The controller of a generator has a moulded plastic front with many openings, and it works where rain blows and hands are oily. One cover must seal the whole front, yet let the user read and press everything through it.

The front is 210 x 152 mm. Its edges are bevelled, which leaves a flat face of about 208 x 150 mm. In it are a display opening of 79 x 29 mm, nine key openings 17 mm high, four of them 22 mm long, and twelve lamp openings of 7 x 11 mm. All of them stay at least 21 mm inside the front's outline. The key caps end level with the face, and click after a fraction of a millimetre under light finger pressure. The display sits 0.5 mm below the face.

300 controllers a year, one cover each.

A cover with cut-outs would need a seal at each of 22 openings. A closed foil needs only one bond all round. It is clear PET film, 0.25 mm thick and cut to outline, with an adhesive layer behind it that is cut out at all 22 openings. Adhesive there would stick the foil flat to the key caps, leave it only the narrow gap round each cap to bend in, and catch dust over the display. Being clear, it needs no printed windows, and display, lamps and key colours show through.

At this thickness it yields under a finger, and the keys' short stroke still comes through, because the caps lie level with the face and touch the foil from behind. It also bridges the 79 mm display opening without a frame.

The foil measures 204 x 146 mm with corners of 2 mm radius. That keeps its edge about 2 mm inside the flat face, so it does not lift at the bevel. From the outermost opening to the foil's edge at least 18 mm of bonded rim remain against water.

The part in build123d (millimetres):

```python
"""Fascia foil, drawn where it sits on the generator set, whose origin lies far outside it: x runs to the user's right, z up, and the foil's outer face looks towards -y."""

from math import acos, sin, tan
from build123d import *

CASE_Y = (-172, 118)
FASCIA = (600, 1370)
FASCIA_SIZE = (210, 152)
FASCIA_T = 3
FASCIA_SEAL = 2
FOIL_T = 0.25
FASCIA_Y = CASE_Y[0] - 0.7 * FASCIA_SEAL  # its screws squeeze the seal between fascia and case
ADD = Mode.ADD
X, Y, Z = Vector(1, 0, 0), Vector(0, 1, 0), Vector(0, 0, 1)


def across(axis, at):
    return {"X": Plane.YZ.offset(at), "Y": Plane.XZ.offset(-at), "Z": Plane.XY.offset(at)}[axis]


def way_of(axis):
    return {"X": X, "Y": Y, "Z": Z}[axis]


def rounded_edges(points, radii, closed):
    """Straights and tangent arcs through the corners."""
    points, count, corners = [Vector(p) for p in points], len(points), []
    for k, (p, r) in enumerate(zip(points, radii)):
        if not r or not closed and k in (0, count - 1):
            corners.append((p, None, p))
            continue
        a, b = (points[k - 1] - p).normalized(), (points[(k + 1) % count] - p).normalized()
        half = acos(a.dot(b)) / 2
        corners.append((p + a * (r / tan(half)), p + (a + b).normalized() * (r / sin(half) - r), p + b * (r / tan(half))))
    edges = []
    for k, (start, middle, end) in enumerate(corners):
        if middle is not None:
            edges.append(Edge.make_three_point_arc(start, middle, end))
        if closed or k < count - 1:
            straight = corners[(k + 1) % count][0] - end
            assert straight.dot(points[(k + 1) % count] - points[k]) > -1e-4, f"no room for the bend after {points[k]}"
            if straight.length > 1e-6:
                edges.append(Edge.make_line(end, end + straight))
    return edges


def outline(*corners):
    """A face through corners (u, v) or (u, v, radius)."""
    face = Face(Wire(rounded_edges([c[:2] for c in corners], [c[2] if len(c) > 2 else 0 for c in corners], True)))
    return face if face.normal_at().Z > 0 else -face


def rect(u0, u1, v0, v1, r=0):
    return outline((u0, v0, r), (u1, v0, r), (u1, v1, r), (u0, v1, r))


def centred(at, width, height, r=0):
    return rect(at[0] - width / 2, at[0] + width / 2, at[1] - height / 2, at[1] + height / 2, r)


def prism(axis, start, end, sections, mode=ADD, draft=0):
    """Extrudes sections along an axis; with draft they narrow towards the end."""
    sections = sections if isinstance(sections, list) else sections.faces()
    sketch = [across(axis, start) * s for s in sections]
    way = way_of(axis) * (1 if end > start else -1)
    extrude([s if s.normal_at().dot(way) > 0 else -s for s in sketch], abs(end - start), way, taper=draft, mode=mode)


with BuildPart() as part:
    prism("Y", FASCIA_Y - FASCIA_T - FOIL_T, FASCIA_Y - FASCIA_T, centred(FASCIA, *[size - 6 for size in FASCIA_SIZE], 2))

result = part.part
```
